A servo motor's encoder sits on its rear shield and needs a washable cover that also carries the encoder's cable socket. z runs back from the motor's mounting face, y up from the axis.
- Shield: face at z = 176, with a 79 mm spigot 5 mm high that carries a 1.5 mm cord ring. Four M4 x 12 screws on a 96 mm circle at 45°, into threads 8 mm deep.
- Encoder: 35 mm across, reaching z = 197.2. Its 3.5 mm lead goes once round it at 30 mm radius.
- Socket, upright at z = 196 on a face at y = 62: flange 39.5 mm square on a rubber gasket squeezed to 0.8 mm, four M3 screws on a 31 mm square, body 22 mm across. Contacts reach 9 mm below the flange, and the lead must pass down from them.
- Nothing beyond z = 240.
- IP65; 20,000 a year.

I die-cast the cover in A380: it is a round cup with a pedestal on top, and the socket's well needs only one slide.

The socket sets the length. Its 39.5 mm flange has to stand on the pedestal behind the joint at z = 176, so the cover ends at z = 216. The encoder alone would need less.

The cup is 85 mm outside. Its mouth is bored to 79 mm over the spigot, with a chamfer that leads the sealing ring in, and 3 mm of wall is left there. Inside there is room for the lead's loop.

The well is a cross, not a square. Its arms let contacts and lead through, and the four corners left standing take the M3 threads, 6 mm deep.

Four ears, 5 mm thick, carry the M4 screws outside the ring, so their holes need no seal. A 12 mm screw then enters the shield by 7 mm.

The part in CadQuery (millimetres):

```python
"""Encoder cover."""

import math
import cadquery as cq

FRAME = 130  # the motor's square; here only a bound for cutting the pedestal's top
REAR_END = 176
COVER_END = 216
STOCK = 0.5  # on the cast faces that are machined
SOCKET_PITCH = 31
COVER_D, COVER_WALL, COVER_EAR_PCD, COVER_EAR_T = 85, 3.5, 96, 5
COVER_SEAT_D, COVER_SEAT_H = 79, 5
PEDESTAL_W, PEDESTAL_TOP, PEDESTAL_AT = 42, 62, 196


def ring(points):
    """A solid of revolution about z through (radius, z)."""
    return cq.Workplane("XZ").polyline(points).close().revolve(360, (0, 0, 0), (0, 1, 0))


COVER_BORE = [(COVER_SEAT_D / 2 + 0.5, REAR_END), (COVER_SEAT_D / 2, REAR_END + 0.8), (COVER_SEAT_D / 2, REAR_END + COVER_SEAT_H + 0.5), (38, REAR_END + COVER_SEAT_H + 0.5)]
SOCKET_TAP = 6


def cover_room():
    r = COVER_D / 2 - COVER_WALL
    room = ring([(0, REAR_END - STOCK), (r, REAR_END - STOCK), (r - 1, COVER_END - 3), (0, COVER_END - 3)])
    return room.faces(">Z").edges().fillet(2)


def well_outline(plane, inset=0):
    """A cross with rounded corners, drawn inset from the mouth of the well."""
    r = 2
    # half sizes of the cross: its two arms and the width they share
    w, h, c = (PEDESTAL_W - 8) / 2, (PEDESTAL_W - 9) / 2, (SOCKET_PITCH - 6) / 2
    x, y, n = w - inset, h - inset, c - inset
    return (
        plane.moveTo(x, r - c)
        .lineTo(x, c - r)
        .tangentArcPoint((w - r, n), relative=False)
        .lineTo(c + r, n)
        .tangentArcPoint((n, h - r), relative=False)
        .tangentArcPoint((c - r, y), relative=False)
        .lineTo(r - c, y)
        .tangentArcPoint((-n, h - r), relative=False)
        .tangentArcPoint((-c - r, n), relative=False)
        .lineTo(r - w, n)
        .tangentArcPoint((-x, c - r), relative=False)
        .lineTo(-x, r - c)
        .tangentArcPoint((r - w, -n), relative=False)
        .lineTo(-c - r, -n)
        .tangentArcPoint((-n, r - h), relative=False)
        .tangentArcPoint((r - c, -y), relative=False)
        .lineTo(c - r, -y)
        .tangentArcPoint((n, r - h), relative=False)
        .tangentArcPoint((c + r, -n), relative=False)
        .lineTo(w - r, -n)
        .tangentArcPoint((x, r - c), relative=False)
        .close()
    )


def pedestal_well():
    """The way from the encoder's socket down into the cover, between the four screw bosses."""
    depth = 29
    mouth = well_outline(cq.Workplane("XZ", origin=(0, PEDESTAL_TOP, PEDESTAL_AT)))
    return well_outline(mouth.workplane(offset=depth), depth * math.tan(math.radians(1.6))).loft(ruled=True)


def encoder_cover_casting():
    front, r = REAR_END - STOCK, COVER_D / 2
    height = COVER_END - front
    casting = ring([(0, front), (r, front), (r - 0.7, COVER_END), (0, COVER_END)]).faces(">Z").edges().fillet(4)

    pedestal = (
        cq.Workplane("XY", origin=(0, (20 + PEDESTAL_TOP + 5) / 2, front))
        .rect(PEDESTAL_W, PEDESTAL_TOP + 5 - 20)
        .extrude(height, taper=1)
    )
    above = cq.Workplane("XY", origin=(0, PEDESTAL_TOP, front)).box(
        COVER_D, FRAME - PEDESTAL_TOP, height, centered=(True, False, False)
    )
    casting = casting.union(pedestal).cut(above)

    ear_end = COVER_EAR_PCD / 2 + 5.5
    ear = (
        cq.Workplane("XY", origin=((30 + ear_end) / 2, 0, front))
        .placeSketch(cq.Sketch().rect(ear_end - 30, 11).vertices().fillet(5.3))
        .extrude(STOCK + COVER_EAR_T, taper=2)
    )
    for k in range(4):
        casting = casting.union(ear.rotate((0, 0, 0), (0, 0, 1), 45 + 90 * k))

    return casting.cut(cover_room()).cut(pedestal_well())


ear_holes = (
    cq.Workplane("XY", origin=(0, 0, REAR_END))
    .polarArray(COVER_EAR_PCD / 2, 45, 360, 4)
    .circle(4.5 / 2)
    .extrude(COVER_EAR_T)
)
socket_taps = (
    cq.Workplane("XZ", origin=(0, PEDESTAL_TOP, PEDESTAL_AT))
    .rarray(SOCKET_PITCH, SOCKET_PITCH, 2, 2)
    .circle(3 / 2)
    .extrude(SOCKET_TAP)
)

cover = (
    encoder_cover_casting()
    .cut(ring([(0, 170), (80, 170), (80, REAR_END), *COVER_BORE, (0, COVER_BORE[-1][1])]))
    .cut(ear_holes)
    .cut(socket_taps)
)

result = cover
```
